- The front lift linkage of a tracked mower swings on this part. It also lines up the main frame with both track frames.
- Measured from the centre line, each side has: a plain bush of 30.1 mm bore from y 373.5 to 399.5; a side plate from 400 to 404.8; a track web from 404.8 to 420.6. The plates' holes are 30.16 mm.
- The span over both webs is nominally 841.3 mm and varies with the welding of each frame.
- It goes in and out sideways, through a 34 mm hole in a skirt at y 566.
- Load: 10 kN at each bush, from lifting and from hitting an obstacle together. Slow swinging through 41 degrees.
- It must not creep sideways, and securing it must not pull the frame inward.
- Mud and water; 150 a year.

A plain bar is enough, since both bushes sit right beside their walls. With 16 mm between bush and plate centres, 10 kN gives 160 N m, or 60 MPa in a 30 mm bar.

I use bright-drawn C45 bar. Its surface is already smooth and true enough for plain bushes, so the only machining is sawing, drilling and tapping.

The skirt's 34 mm hole rules out a useful head, so both ends are the same: an M12 thread 30 mm deep for a screw and a wide washer.

Length matters most. Each bar is cut to the measured span over its own frame's webs, nominally 841.3 mm. The washers then clamp on the bar's ends while covering the holes. A shorter bar would let the screws draw the webs together; a longer one would float.

The part in FreeCAD (millimetres):

```python
"""Pivot shaft. It lies in side plates and track webs, which it dowels together, and is sawn to the span over its frame's webs.
Its end screws clamp their washers on its ends; without them it draws out sideways.
Z runs along the bar from one end, so the machine's centre line lies at Z = WEB_Y."""

import FreeCAD as App
import Part
from FreeCAD import Vector

T5 = 4.76
T16 = 15.88
WALL_Y = 400  # inner face of the side plates
SIDE_Y = WALL_Y + T5
WEB_Y = SIDE_Y + T16  # outer face of the track frame's web
PIVOT_SHAFT = 30

PIVOT_BAR = Part.makeCylinder(PIVOT_SHAFT / 2, 2 * WEB_Y)
PIVOT_TAP = 30

result = PIVOT_BAR
for z in (0, 2 * WEB_Y - PIVOT_TAP):
    result = result.cut(Part.makeCylinder(12 / 2, PIVOT_TAP, Vector(0, 0, z)))

Part.show(result)
```
